- Lifts the stem of a normally closed gas valve when air is let in below it. The space above is vented.
- Heights run upward from the stem's shoulder, valve shut.
- Stem: 4.92 mm journal. A washer, 10 mm outside, fills 0 to 0.5 mm; another, 8 mm outside, starts at 5.7 mm and takes the lift.
- The piston must turn freely on the stem, as the cylinder is swivelled to aim its port.
- Cylinder: anodised aluminium, 27 mm bore up to 5.9 mm, wider above. The cap starts at 8.2 mm.
- FKM O-rings, bore by cord: 23.6 × 1.8 mm to the cylinder, 4.8 × 1.5 mm to the journal.
- Stroke 1.3 mm, 5 million cycles.
- Worst load, at 8.2 bar: 0.82 × π/4 × (27² − 4.92²) = 454 N.
- Greased, in clean air, −23 to 93 °C.
- Keep it light: the whole valve may weigh 380 g.
- 5,000 a year.

The washers leave 5.2 mm of journal. A 5 mm thick disc has 0.2 mm of end play there, and its 5 mm bore clears the journal by 0.04 mm all round, so it turns freely.

It is turned from 6061-T6 bar, about 12 g lighter than in steel. The rim is 26.85 mm, only 0.075 mm clear all round, so it may touch the aluminium cylinder. Hard anodising guards both against galling.

The rim groove has a 23.8 mm root, which squeezes the 1.8 mm cord by 0.2 mm. It is 2.4 mm wide and centred in the thickness. With the valve open, its upper edge is still 0.2 mm below the end of the full bore.

The inner O-ring sits in a 7.4 mm recess, 2 mm deep, open to the underside. That is easier to turn than a groove inside a 5 mm bore, and the lower washer keeps the ring in. The squeeze is 0.26 mm.

The 3 mm web above the recess carries the lift: 454 / (π × 7.4 × 3) = 6.5 MPa in shear, which is low for this alloy.

The part in build123d (millimetres):

```python
"""Piston. Heights run upward from its underside, which sits 0.5 to 0.7 mm above the stem's shoulder."""

from build123d import *

EDGE = 0.3  # broken edges
HUB_GROOVE_W = 2
PISTON_GROOVE_W = 2.4
PISTON_D, PISTON_H, PISTON_BORE, PISTON_RECESS_D = 26.85, 5, 5, 7.4
PISTON_GROOVE_D = 23.8  # squeezes the sliding seal by a ninth


def half_section(*corners, mode=Mode.ADD):
    """Half the section of a turned piece, from (diameter, height) pairs."""
    return Polygon(*[(d / 2, z) for d, z in corners], align=None, mode=mode)


def groove(d, z, width):
    """Takes a groove of root diameter d out of a half section, from z upward."""
    with Locations((d / 2, z)):
        Rectangle(d, width, align=Align.MIN, mode=Mode.SUBTRACT)


def rims(*places):
    """The round edges at these (diameter, height) pairs."""
    return [e for e in edges().filter_by(GeomType.CIRCLE) for d, z in places
            if abs(2 * e.radius - d) < 0.001 and abs(e.arc_center.Z - z) < 0.001]


with BuildPart() as piston:
    with BuildSketch(Plane.XZ):
        half_section((0, 0), (PISTON_D, 0), (PISTON_D, PISTON_H), (0, PISTON_H))
        groove(PISTON_GROOVE_D, (PISTON_H - PISTON_GROOVE_W) / 2, PISTON_GROOVE_W)
    revolve(axis=Axis.Z)
    with Locations(Rot(180, 0, 0)):
        CounterBoreHole(PISTON_BORE / 2, PISTON_RECESS_D / 2, HUB_GROOVE_W)
    chamfer(rims((PISTON_D, 0), (PISTON_D, PISTON_H), (PISTON_RECESS_D, 0)), EDGE)

result = piston.part
```
